An air piston brakes itself by pushing a 10 mm nose through a seal and trapping air in front of the cover. On the way back, the same seal must let fresh air through freely while the nose is still inside it. I'd like one part to do both.

It lives in a round groove 16 mm in diameter and 3.6 mm wide, on the nose's axis. The front wall, towards the piston, has a 13 mm opening. The rear wall has a 10.6 mm opening. The nose enters from the front, its tip tapering from 8.4 to 10 mm over 1.6 mm.

Trapped air pushes from the front with up to 24 bar. Fresh air comes from the rear at up to 10 bar. The nose moves at up to 94 mm/s and is greased; temperature is 0 to 60 °C. Two per unit, 10,000 a year.

The seal works as its own check valve by floating in the groove. It is 15.5 mm across and 3.3 mm high, which leaves 0.25 mm round it and 0.3 mm along the axis.

Trapped air presses it back, so its flat heel seals on the rear wall and its inner lip on the nose. Fresh air lifts the heel by 0.3 mm, flows round the rim and pushes the seal against the front wall. There it would shut itself off, so six notches, 2.5 mm wide and 1 mm deep, cut through the outer rim and keep the way open.

The inner lip is 9.4 mm free, 0.6 mm under the nose, and the tapered tip opens it gently. The heel's bore is 10.4 mm, so it does not rub, yet it covers the edge of the 10.6 mm opening at 24 bar. The part is moulded in nitrile, which stays flexible enough to reseat.

The part in build123d (millimetres):

```python
"""Cushion seal. Trapped air presses the lip on the nose and the heel on the groove's wall; incoming air lifts the heel, and passes round the rim and through its notches."""

from build123d import *

NOSE_D = 10
CUP_H, CUP_HEEL, CUP_LIP, CUP_FLARE, CUP_ROOT_W = 3.3, 1.5, 0.9, 0.3, 0.8
HEEL_PLAY = 0.2  # between a seal's heel and the face that slides past it
CUSHION_GROOVE_D = 16
CUSHION_SEAL_D = CUSHION_GROOVE_D - 0.5  # the cushion seal floats in its groove as a check valve
BYPASS_NOTCHES, BYPASS_W, BYPASS_DEPTH = 6, 2.5, 1  # across its rim, for the incoming air


def half_section(*points):
    """The outline (radius, z) of a round piece."""
    with BuildSketch(Plane.XZ) as outline:
        Polygon(*points, align=None)
    return outline.sketch


def u_cup(inner_d, outer_d, inner_play, outer_play, outer_flare=CUP_FLARE):
    """A lip seal between two diameters, its heel on z = 0 and its lips toward the pressure."""
    inner, outer, middle = inner_d / 2 - CUP_FLARE, outer_d / 2 + outer_flare, (inner_d + outer_d) / 4
    return half_section(
        (inner_d / 2 + inner_play, 0), (outer_d / 2 - outer_play, 0), (outer, CUP_H), (outer - CUP_LIP, CUP_H),
        (middle + CUP_ROOT_W / 2, CUP_HEEL), (middle - CUP_ROOT_W / 2, CUP_HEEL), (inner + CUP_LIP, CUP_H), (inner, CUP_H))


with BuildPart() as seal:
    revolve(u_cup(NOSE_D, CUSHION_SEAL_D, HEEL_PLAY, 0, outer_flare=0), Axis.Z)
    with BuildSketch(Plane.XY.offset(CUP_H)), PolarLocations(CUSHION_SEAL_D / 2, BYPASS_NOTCHES):
        Rectangle((CUSHION_SEAL_D - NOSE_D) / 2, BYPASS_W)
    extrude(amount=-BYPASS_DEPTH, mode=Mode.SUBTRACT)

result = seal.part
```
